- A sheet of the ring that closes the magnetic path round a servo motor's nine stator teeth. 88 sheets stack to 44 mm.
- Inside: teeth 4.4 wide, every 40°, one of them pointing straight down; their tips lie 21.71 from the axis and must touch. Flat-backed bobbins between ring and teeth reach 20.9 from the axis, and the insulating tape folded over their backs 20.96.
- Outside: an aluminium housing with a bore of 49.00 to 49.02, which is heated for fitting.
- The housing has a 2.5 pin from below, its tip 23.65 from the axis. It must stop the ring from turning in a hot motor, at 2.7 N m.
- Each tooth's flux, 0.27 mWb at its peak, splits in two here. Neighbouring teeth peak a third of a period apart.
- The stack must run true inside and out.
- Yearly: 1,760,000 sheets.

Bore and rim must run true to each other, since the ring sets the air gap's place in the housing. A compound die therefore cuts both in one stroke, from 0.5 mm M400-50A strip with bonding varnish.

The rim is 49.04 mm, so the cooled housing grips it by 0.02 to 0.04 mm. As aluminium grows faster than steel, that grip fades in a hot motor. A notch 2.6 mm wide, with its floor 23.5 mm from the axis, then bears on the pin.

The window has nine flats 21 mm from the axis, which clear the bobbins by 0.1 mm and the tape on them by 0.04 mm. In each flat a notch 4.5 mm wide and 0.7 mm deep takes a tooth's tip. Between the teeth the ring is 2.2 mm thick. That is half a tooth's width, so half its flux meets the same 1.4 T. But as neighbouring teeth peak a third of a period apart, the ring's own peak is 1/√3 of a tooth's: 0.156 mWb, or 1.6 T. M400-50A still carries that, at the knee of its curve. Behind the lowest tooth, 1.8 mm remains under the pin's notch.

The part in build123d (millimetres):

```python
"""Yoke lamination."""

import math
from build123d import *

CLOCK_L = 3
CLOCK_FLOOR = 23.5
DOWEL_D = 2.5
DOWEL_PLAY = 0.1
STATOR_D = 49
SHEET = 0.5
SHRINK_FIT = 0.04
TEETH, FIRST_TOOTH, TOOTH_W = 9, -50, 4.4
TOOTH_PITCH = 360 / TEETH
YOKE_FLAT, TOOTH_TIP = 21, 21.7  # from the axis, along a tooth
TOOTH_PLAY, PUNCH_R = 0.05, 0.3


def slope(degrees):
    return math.tan(math.radians(degrees))


def polar(out, degrees, side=0):
    """The point that lies so far out along a ray, and so far to its left."""
    c, s = math.cos(math.radians(degrees)), math.sin(math.radians(degrees))
    return out * c - side * s, out * s + side * c


WEDGE = slope(TOOTH_PITCH / 2)  # half the width of a tooth's sector, for each millimetre from the axis
TOOTH_ANGLES = [FIRST_TOOTH + k * TOOTH_PITCH for k in range(TEETH)]  # U, V, W in turn
SLOT_ANGLES = [a + TOOTH_PITCH / 2 for a in TOOTH_ANGLES]


def yoke_window():
    """Corners of the yoke's window: nine flats, each with a notch for a tooth's tip."""
    points = []
    for tooth, slot in zip(TOOTH_ANGLES, SLOT_ANGLES):
        points += [polar(out, tooth, side * (TOOTH_W / 2 + TOOTH_PLAY)) for out, side in ((YOKE_FLAT, -1), (TOOTH_TIP, -1), (TOOTH_TIP, 1), (YOKE_FLAT, 1))]
        points.append(polar(YOKE_FLAT * math.hypot(1, WEDGE), slot))
    return points


with BuildPart() as yoke:
    with BuildSketch() as flat:
        Circle((STATOR_D + SHRINK_FIT) / 2)
        with Locations((0, -CLOCK_FLOOR)):
            Rectangle(DOWEL_D + DOWEL_PLAY, CLOCK_L, align=(Align.CENTER, Align.MAX), mode=Mode.SUBTRACT)
        fillet([v for v in flat.vertices() if abs(v.X) < DOWEL_D], PUNCH_R)
    extrude(amount=SHEET)
    with BuildSketch() as window:
        Polygon(*yoke_window(), align=None)
        fillet(window.vertices(), PUNCH_R)
    extrude(amount=SHEET, mode=Mode.SUBTRACT)

result = yoke.part
```
